Two cameras sit back to back on the robot's centre line, one reading the floor and one the rack above. They need a stand that holds them still while the robot drives.

Datum: centre of the base plate's top face, z up, mm. The upper camera's mounting face belongs at z=120, the lower one hangs just beneath. Each weighs 0.24 kg with its filter and has a 44 × 98 flange, long side along y, with four 4 mm screw holes at (±12,±42). The lower camera looks down through a window whose ring is 140 across.

The base plate offers M5 threads at (±16,±121). Between them and the centre, two ribs stand 38 high at y=±84 to ±92. A toothed belt runs past at z=44 to 65, no closer than y=±130 within x=±30. Dry indoor air; 300 robots a year.

The stand must step over the ribs and stay inside the belt, so its legs go at y=±100, between the two. A folded strip does it all: 3 mm DC01, laser-cut, four bends, zinc-plated.

It is 56 mm wide, which carries the 44 mm flanges and the foot screws 32 mm apart. The feet run outward to y=±132, flat under the belt, where a key reaches the screws from above.

The top is at 120 mm. Four 4.5 mm holes go through it, so the same screws clamp both cameras, one on each face, and keep them in line.

Sideways, two legs 117 long under a rigid top would give 2 × 12EI/L³ = 400 N/mm. The top is the same strip, 200 long, and bends with them, which leaves about 0.6 of that, 240 N/mm. With some 0.7 kg on top, that sways near 93 Hz, well above what a rolling wheel excites.

CAD program (build123d, mm):

```python
"""Camera bridge. It spans x here, and y in the robot; z counts from the floor, so the base plate's top face is at z=30."""

from build123d import *

def four(x, y):
    return [(-x, -y), (-x, y), (x, -y), (x, y)]


CLEARANCE = {3: 3.4, 4: 4.5, 5: 5.5, 6: 6.6, 8: 9}
FLOOR_GAP = 20
BASE_T = 10
BASE_Z = FLOOR_GAP + BASE_T
SHEET_T, BRIDGE_Z, BRIDGE_LEG, BRIDGE_FOOT, BRIDGE_W, BRIDGE_SCREWS = 3, 150, 100, 132, 56, four(16, 121)
CAMERA_SCREWS = four(12, 42)


def band(path, thickness):
    """The edge view of a bent sheet whose middle runs along path (x, z); the inside radius is one thickness."""
    path, sides, bends = [Vector(*p) for p in path], ([], []), []
    ways = [(b - a).normalized() for a, b in zip(path, path[1:])]
    for point, come, go in zip(path, ways[:1] + ways, ways + ways[-1:]):
        shift = Vector(-come.Y - go.Y, come.X + go.X) * (thickness / 2 / (1 + come.dot(go)))
        sides[0].append(point + shift)
        sides[1].append(point - shift)
        if turn := round(come.cross(go).Z):
            bends += [(point + shift * turn, thickness), (point - shift * turn, 2 * thickness)]
    with BuildSketch(Plane.XZ) as edge_view:
        Polygon(*sides[1], *sides[0][::-1], align=None)
        for corner, radius in bends:
            fillet(edge_view.vertices().sort_by_distance(corner)[0], radius)
    return edge_view.sketch


def holes(points, d, plane=Plane.XY, reach=60):
    """Through holes square to a plane."""
    with Locations(plane), Locations(*points):
        Cylinder(d / 2, 2 * reach, mode=Mode.SUBTRACT)


BRIDGE_PATH = [(side * y, z - SHEET_T / 2) for side in (-1, 1) for y, z in [(BRIDGE_FOOT, BASE_Z + SHEET_T), (BRIDGE_LEG, BASE_Z + SHEET_T), (BRIDGE_LEG, BRIDGE_Z)][::-side]]

with BuildPart() as bridge:
    extrude(band(BRIDGE_PATH, SHEET_T), BRIDGE_W / 2, both=True)
    holes([(y, x) for x, y in BRIDGE_SCREWS], CLEARANCE[5], Plane.XY.offset(BASE_Z))
    holes([(y, x) for x, y in CAMERA_SCREWS], CLEARANCE[4], Plane.XY.offset(BRIDGE_Z))

result = bridge.part
```
